Three powered fingers stand side by side on the palm of an artificial hand. Design the piece that ties them to the palm from the front, covers their motor leads and stops each finger when it is fully shut.

Datum: the middle knuckle's axis, x across and z toward the fingertips. The outer knuckles lie at x ±17.98, z −0.71, tilted outward by 4.5 degrees. Palm and finger bases share one flat front face, 51 mm wide, less a rounding of 3 along the palm's edge at x −25.5.

Each base offers two M1.6 threads at x ±4.5, z −7.4 and two M2 threads at x ±5, z −11.8, measured in its own tilted frame. The M2 threads sit in tangs behind the palm's front wall, 2.5 thick, which their screws pass through. Between each base's screws a slot for its lead is open to the front, down to z −16. A raised pad on the palm begins at z −19.3. The shut finger must meet an edge 4.5 below its own axis and 5.5 in front of it, in the plane of the front face. Its underside then rises outward by 11.6 degrees.

A drive stalls there with 1.4 N m, about 310 N on the edge at a lever of 4.5. 100 a year, under a glove.

The face is flat and the stop edge lies in its plane, at the plate's back corner, so a plain 1.5 mm plate does all three jobs. It is laser-cut from 7075-T6 and anodised, with no bends and no tool to pay for.

The top edge follows the fan of the knuckles: level across the middle finger, then falling by 4.5 degrees to each side, always 4.5 mm below the knuckle it serves once the plate is set. A straight edge would stop the outer fingers at another angle than the middle one.

The stalled finger pushes almost in the plate's own plane. Four screws share its 310 N, about 78 N each. Some 60 N of it pull the plate off its face, which the two M1.6 screws below the edge hold.

The twelve holes are cut 0.4 mm over the screw size, 2.0 and 2.4 mm, because pegs and grooves place the fingers and the plate need not. The lower edge ends at z −18.3, 1 mm clear of the pad. The holes leave the plate 0.2 mm of play each way, which would move the stop by 2.5 degrees. Friction alone may not hold it in a fist: an M1.6 screw clamps with some 400 N, which at a friction of 0.15 resists 60 N of its 78. So the plate is pressed toward the pad, against its screws, while they are tightened, and the fingers cannot push it further. That sets it 0.2 mm low, 0.8 mm from the pad, so its top edge is drawn 0.2 mm higher, 4.3 mm below the knuckles, to stop them at 4.5. All four corners are rounded to 1 mm, as sharp ones would cut into the glove. The front edges, on which the glove lies, are broken by 0.2 mm before the plate is anodised. The back edges are only freed of burrs, because the upper one is the stop.

The model, in build123d:

```python
"""Knuckle bar. It ties the three bases to the palm and covers their leads.

The middle knuckle lies at x 2, y 0, z 71.3; z runs toward the fingertips and the palm faces -y.
"""

import math
from collections import namedtuple
from build123d import *

BASE_FRONT = -5.5
CLAMP_SCREW, TANG_SCREW = (4.5, -7.4), (5, -11.8)  # x and z of the M1.6 and M2 pairs
PALM_X = 2
PALM_HALF = 25.5
PALM_FRONT = BASE_FRONT
PALM_LEFT, PALM_RIGHT = PALM_X - PALM_HALF, PALM_X + PALM_HALF
KNUCKLE_Z, FINGER_PITCH, FAN = 71.3, 18, 4.5
FAN_R = FINGER_PITCH / math.radians(FAN)
PLATE_T = 1.5
BAR_BOTTOM, BAR_TOP = 53, -4.3  # its top edge, measured from each knuckle, stops the shut finger at -4.5, as the plate is set 0.2 low
EDGE_BREAK = 0.2  # on the front only; the upper back edge is the stop
Y = Vector(0, 1, 0)
UP = (Align.CENTER, Align.CENTER, Align.MIN)
SIDES = (-1, 1)
PITCHES = {1.6: 0.35, 2: 0.4, 2.5: 0.45, 3: 0.5}
Bore = namedtuple("Bore", "kind at along d depth")  # kind: drill, flat, ream, tap (depth of thread) or sink


def back(y):
    """The plane at y, for sketches in x and z; it extrudes toward the palm's side."""
    return Plane.XZ.offset(-y)


def outline(plane, *corners):
    """A closed sketch through corners (a, b) or (a, b, radius)."""
    turn = sum(p[0] * q[1] - q[0] * p[1] for p, q in zip(corners, corners[1:] + corners[:1]))
    with BuildSketch(plane) as sketch:
        Polygon(*[c[:2] for c in corners][:: 1 if turn > 0 else -1], align=None)
        for a, b, radius in (c for c in corners if len(c) == 3):
            fillet(sketch.vertices().sort_by_distance((a, b, 0))[0], radius)
    return sketch.sketch


def drill(bores):
    """Cuts holes into the part that is being built."""
    for kind, at, along, d, depth in bores:
        with Locations(Plane(origin=at, z_dir=along)):
            if kind == "sink":
                Cone(d / 2, d / 2 - depth, depth, align=UP, mode=Mode.SUBTRACT)
            else:
                Cylinder(d / 2, depth, align=UP, mode=Mode.SUBTRACT)
            if kind == "tap":
                Cylinder((d - PITCHES[d]) / 2, depth + 2 * PITCHES[d], align=UP, mode=Mode.SUBTRACT)


def point(place, x, y, z):
    return (place * Pos(x, y, z)).position


def seen(place, x, z):
    """x and z in the palm of a point of a digit's base."""
    p = point(place, x, 0, z)
    return p.X, p.Z


FINGERS = [Pos(PALM_X, 0, KNUCKLE_Z - FAN_R) * Rot(0, k * FAN, 0) * Pos(0, 0, FAN_R) for k in (-1, 0, 1)]


def base_screws(place, *kinds):
    """Where a base's pairs of screws lie in the palm: x, z and thread."""
    return [(*seen(place, s * x, z), d) for (x, z), d in ((CLAMP_SCREW, 1.6), (TANG_SCREW, 2)) if d in kinds for s in SIDES]


def knuckle_line(z):
    """The arched line across the palm that lies at z in each finger's base, from right to left."""
    drop = lambda x: KNUCKLE_Z - FAN_R + (FAN_R + z - abs(x - PALM_X) * math.sin(math.radians(FAN))) / math.cos(math.radians(FAN))
    bend = (FAN_R + z) * math.tan(math.radians(FAN / 2))
    return [(x, drop(x)) for x in (PALM_RIGHT, PALM_X + bend, PALM_X - bend, PALM_LEFT)]


CUT_CLEARANCE = {1.6: 2, 2: 2.4, 3: 3.4}  # in laser-cut plates
BAR_SCREWS = [screw for finger in FINGERS for screw in base_screws(finger, 1.6, 2)]
right, *bends, left = knuckle_line(BAR_TOP)
BAR_CORNERS = [(PALM_LEFT, BAR_BOTTOM, 1), (PALM_RIGHT, BAR_BOTTOM, 1), (*right, 1), *bends, (*left, 1)]
corners = BAR_CORNERS
screws = BAR_SCREWS
y = PALM_FRONT

with BuildPart() as sheet:
    extrude(outline(back(y), *corners), PLATE_T)
    chamfer(sheet.edges().group_by(Axis.Y)[0], EDGE_BREAK)  # the edges under the glove
    drill([Bore("drill", (x, y, z), -Y, CUT_CLEARANCE[d], PLATE_T) for x, z, d in screws])

result = sheet.part
```
